The customer's hose meets our vacuum pump at this part. Take its upper face as datum and measure down.

- Top: KF25 flange to ISO 2861, with free room below it for a hinged clamp.
- It passes through a square stainless plate, 6 thick, with a 28.2 hole; the plate's top is at 24. The joint must be vacuum-tight, and the flange square to the plate.
- Below the plate, a shutter rises when the pump stops and presses an O-ring, 21 × 5, against this part at 34. Spring and air push with about 75 N.

Pressure goes down to 0.04 Pa; water and solvent vapour pass through. Nothing may shed particles or rust. We build 2,400 pumps a year with one each.

Vacuum, vapour and a weld to a stainless plate all point to 304, turned from bar. The standard fixes the flange: 40 outside, a recess of 26.2 × 2.5 and a back at 15°. Below it I keep the 28 neck and a 24 bore straight to the end. The wall of 2 sees next to nothing: 1 bar gives under 1 MPa of hoop stress.

A collar, 31 across and 2 high, rests on the plate at 24. It bears 1.4 beyond the hole all round, so it sets height and squareness before welding.

The lower end is itself the valve seat. It is a flat ring from 24 to 28, and the O-ring's cord centre lies at 26, in its middle. At 75 N the seat carries about 0.5 MPa. It stands 4 below the plate, clear for a facing cut after welding, which takes out the weld's distortion.

The part in FreeCAD (millimetres):

```python
"""Inlet stub. Its collar sets it square on the plate; its end is the shutter's seat."""

from math import radians, tan

import FreeCAD as App
import Part
from FreeCAD import Vector


def slope(angle):
    return tan(radians(angle))


TOP = 118
KF_D = 40
KF_RECESS = 26.2
KF_RECESS_L = 2.5
KF_RIM = 3
KF_TAPER = 15
KF_NECK = 28
KF_BORE = 24
KF_BACK = KF_RIM + (KF_D - KF_NECK) / 2 * slope(KF_TAPER)
STUB_L = 34
INLET_Z = 148
INLET_T = 6
STUB_COLLAR_D = 31
STUB_COLLAR_T = 2
STUB_SEAT = TOP + INLET_T - INLET_Z


def turned(profile):
    """Revolves points (r, z) about z."""
    points = [Vector(r, 0, z) for r, z in profile]
    face = Part.Face(Part.makePolygon(points + points[:1]))
    return face.revolve(Vector(0, 0, 0), Vector(0, 0, 1), 360)


KF_OUTSIDE = [(KF_D / 2, 0), (KF_D / 2, -KF_RIM), (KF_NECK / 2, -KF_BACK)]
KF_INSIDE = [(KF_BORE / 2, -KF_RECESS_L), (KF_RECESS / 2, -KF_RECESS_L), (KF_RECESS / 2, 0)]
STUB_COLLAR = [
    (KF_NECK / 2, STUB_SEAT + STUB_COLLAR_T),
    (STUB_COLLAR_D / 2, STUB_SEAT + STUB_COLLAR_T),
    (STUB_COLLAR_D / 2, STUB_SEAT),
    (KF_NECK / 2, STUB_SEAT),
]

result = turned([*KF_OUTSIDE, *STUB_COLLAR, (KF_NECK / 2, -STUB_L), (KF_BORE / 2, -STUB_L), *KF_INSIDE])
Part.show(result)
```
